- Job: the box at the rear of a robot's base where cabinet cables and air plug in. 400 a year.
- Datum: the robot's upright axis and the base's underside; x forward, y sideways, z up, in mm.
- Stands on a milled shelf at z 62. The milling ends in front at x −450; beyond it the shelf is 3 higher. M6 screws come up at x −570 and −490, y ±80.
- Lines leave downward through a sealing transit: hole 80, 10 deep, at x −525, y 0.
- Rear: motor socket centred at z 128, cut-out 112 × 35, M4 screws at 130 × 32.
- Top: two M20×1.5 sockets at x −516, y 80 and −90; an M16×1.5 air coupling at x −440, y −110.
- Inside: M6 earth stud at x −570, y −42; a 116 × 100 circuit board, upright, facing sideways.
- In front: a conical cover, radius 425 at z 132 and 400 at z 245; under it the base's own wall, radius 442 at z 62 and 430 at z 130.
- Above: the turning column sweeps over the box, at z 346 where it is lowest.
- Both sides must open for wiring. Damp grit, IP65. All screws are set with locking compound, which also seals their threads.

Everything plugs in at the rear, top or floor, and both sides must open. So the box can have one constant section with two open ends, and I make it a sawn length of aluminium extrusion, 290 long. A die-casting tool would hardly pay at 400 a year.

The walls are 5 mm, which gives the M20×1.5 sockets three full turns. The floor is 10, for the M6 threads and the depth the cable transit needs. Eight round ribs run along the inside of the profile and are tapped M5 at each end, so lids can press a gasket all round. The front wall leans forward with height, like the cone before it, and stays about 8 mm clear at the top. At z 130 it is 5.6 mm from the base's wall. Its tightest place is at the foot, where the rounded corner stays about 2 mm clear of the step at which the shelf's milling ends. The column passes 101 mm over the top, so cables and air hose must leave their plugs there sideways.

Only the cable way and the socket window are milled; the rest is drilled and tapped. Tumbling and powder coat finish it. For the coat the threads are plugged and the floor round the earth stud is masked: the stud must meet bare metal, or the box is not safely earthed.

CAD program (build123d, mm):

```python
"""Connector housing."""

import math
from typing import NamedTuple
from build123d import *

class Holes(NamedTuple):
    """Equal holes. The normal of their face points out of the metal."""
    on: Plane
    at: list
    d: float
    depth: float
    kind: str = "drilled"  # or tapped, reamed
    through: bool = True
    pitch: float = 0  # of a fine thread
    sink: float = 0  # the diameter of a countersink


class Seat(NamedTuple):
    """A milled round face or bore: its floor, its diameter, and how high it is cleared."""
    on: Plane
    d: float
    height: float
    opening: float = 0  # the hole that is there before
    lead_in: bool = False
    at: tuple = ((0, 0),)
    island: float = 0  # a journal that stays standing in it


class Flat(NamedTuple):
    """A milled rectangular face."""
    on: Plane
    length: float
    width: float
    height: float
    corner: float = 10


def grid(xs, ys):
    return [(x, y) for x in xs for y in ys]


def both(size):
    return -size, size


def up(z, x=0, y=0):
    return Plane((x, y, z), (1, 0, 0), (0, 0, 1))


def down(z, x=0, y=0):
    return Plane((x, y, z), (1, 0, 0), (0, 0, -1))


def near(y, x=0, z=0):
    return Plane((x, y, z), (1, 0, 0), (0, -1, 0))


def far(y, x=0, z=0):
    return Plane((x, y, z), (1, 0, 0), (0, 1, 0))


def rear(x, y=0, z=0):
    return Plane((x, y, z), (0, 1, 0), (-1, 0, 0))


def tapped(on, at, size, depth=0, through=False, pitch=0):
    return Holes(on, at, size, depth or 2 * size, "tapped", through, pitch)


PITCH = {3: 0.5, 4: 0.7, 5: 0.8, 6: 1, 8: 1.25, 10: 1.5, 12: 1.75, 14: 2, 16: 2, 20: 2.5, 24: 3}
TAP_DRILL = {3: 2.5, 4: 3.3, 5: 4.2, 6: 5, 8: 6.8, 10: 8.5, 12: 10.2, 14: 12, 16: 14, 20: 17.5, 24: 21}
DRILL_POINT = 0.3  # its height, times the diameter
LEAD_IN = 1  # chamfer at the mouth of milled seats
SHELF_TOP = 62
BOX_SCREWS = grid((-570, -490), both(80))
BOX_WAY = (-525, 80)  # where the cables go down, and the hole's diameter
BOX_OUTLINE = [(-605, SHELF_TOP), (-452, SHELF_TOP), (-408, 245), (-555, 245), (-605, 185)]
BOX_WIDTH = 290
BOX_WALL = 5
BOX_FLOOR = 10
LID_SCREWS = [(-596, 73), (-527, 73), (-459, 73), (-439.5, 154.5), (-420, 236), (-485, 236), (-551, 236), (-596, 182)]
MOTOR_SOCKET = rear(BOX_OUTLINE[0][0], 0, 128)
MOTOR_SOCKET_SCREWS, SOCKET_WINDOW = grid(both(65), both(16)), Flat(MOTOR_SOCKET.offset(-BOX_WALL - 1), 112, 35, BOX_WALL + 1, 3)  # screws and panel cut-out of housing size 24 B
ROUND_SOCKETS = grid([-516], (80, -90))
AIR_INLET = (-440, -110)
EARTH = (-570, -42)
BOX_TOP = BOX_OUTLINE[2][1]
BOX_CUTS = [Seat(down(SHELF_TOP + 2 * BOX_FLOOR, BOX_WAY[0]), BOX_WAY[1], 2 * BOX_FLOOR, 0, True), SOCKET_WINDOW]
BOX_HOLES = [
    tapped(near(-BOX_WIDTH / 2), LID_SCREWS, 5, 12), tapped(far(BOX_WIDTH / 2), [(x, -z) for x, z in LID_SCREWS], 5, 12), tapped(down(SHELF_TOP), [*BOX_SCREWS, (EARTH[0], -EARTH[1])], 6, BOX_FLOOR, True),
    tapped(MOTOR_SOCKET, MOTOR_SOCKET_SCREWS, 4, BOX_WALL, True), tapped(up(BOX_TOP), ROUND_SOCKETS, 20, BOX_WALL, True, 1.5), tapped(up(BOX_TOP), [AIR_INLET], 16, BOX_WALL, True, 1.5)]


def rounded(points, radius, keep=lambda point: False):
    """A polygon with its corners rounded, as far as their sides allow."""
    corners, path = [Vector(p) for p in points], []
    for before, here, after in zip(corners[-1:] + corners, corners, corners[1:] + corners[:1]):
        a, b = before - here, after - here
        half = math.radians(a.get_angle(b)) / 2
        if keep(here) or half > math.radians(84):
            path.append([here])
            continue
        run = min(radius / math.tan(half), 0.45 * a.length, 0.45 * b.length)
        crown = here + (a.normalized() + b.normalized()).normalized() * run * (1 - math.sin(half)) / math.cos(half)
        path.append([here + a.normalized() * run, crown, here + b.normalized() * run])
    with BuildSketch() as sketch:
        with BuildLine():
            for corner, following in zip(path, path[1:] + path[:1]):
                if len(corner) == 3:
                    ThreePointArc(*corner)
                Line(corner[-1], following[0])
        make_face()
    return sketch.sketch.face()


def places(on, at):
    return [on.location * Pos(x, y) for x, y in at]


def cutters(section, on, at):
    cutter = Solid.revolve(Face(Wire.make_polygon([(d / 2, 0, z) for d, z in section])), 360, Axis.Z)
    return [place * cutter for place in places(on, at)]


def pitch_of(holes):
    return holes.pitch or PITCH[holes.d]


def pilot_drill(holes):
    """Diameter and depth of the hole that is drilled first."""
    if holes.kind == "tapped":
        return holes.d - holes.pitch if holes.pitch else TAP_DRILL[holes.d], holes.depth + math.ceil(2 * pitch_of(holes))
    return (holes.d - (0.2 if holes.d < 12 else 0.25), holes.depth + 0.5) if holes.kind == "reamed" else (holes.d, holes.depth)


def countersink(holes):
    return holes.d + 1 if holes.kind == "reamed" else holes.sink


def drill(groups):
    tools = []
    for holes in groups:
        d, depth = holes.d, holes.depth + holes.through
        sink = countersink(holes)
        mouth = [(d, (d - sink) / 2), (sink + 0.4, 0.2)] if sink else [(d, 0.2)]
        core, reach = pilot_drill(holes)
        beyond = [(0, -depth - DRILL_POINT * core)] if holes.kind == "reamed" else [(0, -reach), (core, -reach)]
        foot = [(0, -depth)] if holes.through or core == d else [*beyond, (core, -depth)]
        tools += cutters([*foot, (d, -depth), *mouth, (0, 0.2)], holes.on, holes.at)
    add(tools, mode=Mode.SUBTRACT, clean=False)


def mill(cuts):
    for cut in cuts:
        if isinstance(cut, Flat):
            with BuildSketch(cut.on) as pocket:
                RectangleRounded(cut.length, cut.width, cut.corner)
            extrude(pocket.sketch, cut.height + 0.5, mode=Mode.SUBTRACT, clean=False)
        else:
            mouth = [(cut.d, cut.height - LEAD_IN), (cut.d + 2 * LEAD_IN + 1, cut.height + 0.5)] if cut.lead_in else [(cut.d, cut.height + 0.5)]
            middle = [(cut.island - 2 * LEAD_IN - 1, cut.height + 0.5), (cut.island, cut.height - LEAD_IN)] if cut.island else [(0, cut.height + 0.5)]
            add(cutters([(cut.island, 0), (cut.d, 0), *mouth, *middle], cut.on, cut.at), mode=Mode.SUBTRACT, clean=False)


def connector_section():
    with BuildSketch() as section:
        add(rounded(BOX_OUTLINE, 9))
        with BuildSketch(mode=Mode.SUBTRACT) as room:
            Polygon(*BOX_OUTLINE, align=None)
            offset(amount=-BOX_WALL, kind=Kind.INTERSECTION)
            with Locations((BOX_WAY[0], SHELF_TOP)):
                Rectangle(300, 2 * BOX_FLOOR, mode=Mode.SUBTRACT)
            with Locations(*LID_SCREWS):
                Circle(7.5, mode=Mode.SUBTRACT)
            fillet(room.vertices(), 2)
    return section.sketch.face()


with BuildPart() as part:
    extrude(Plane.XZ * connector_section(), BOX_WIDTH / 2, both=True)
    mill(BOX_CUTS)
    drill(BOX_HOLES)

result = part.part
```
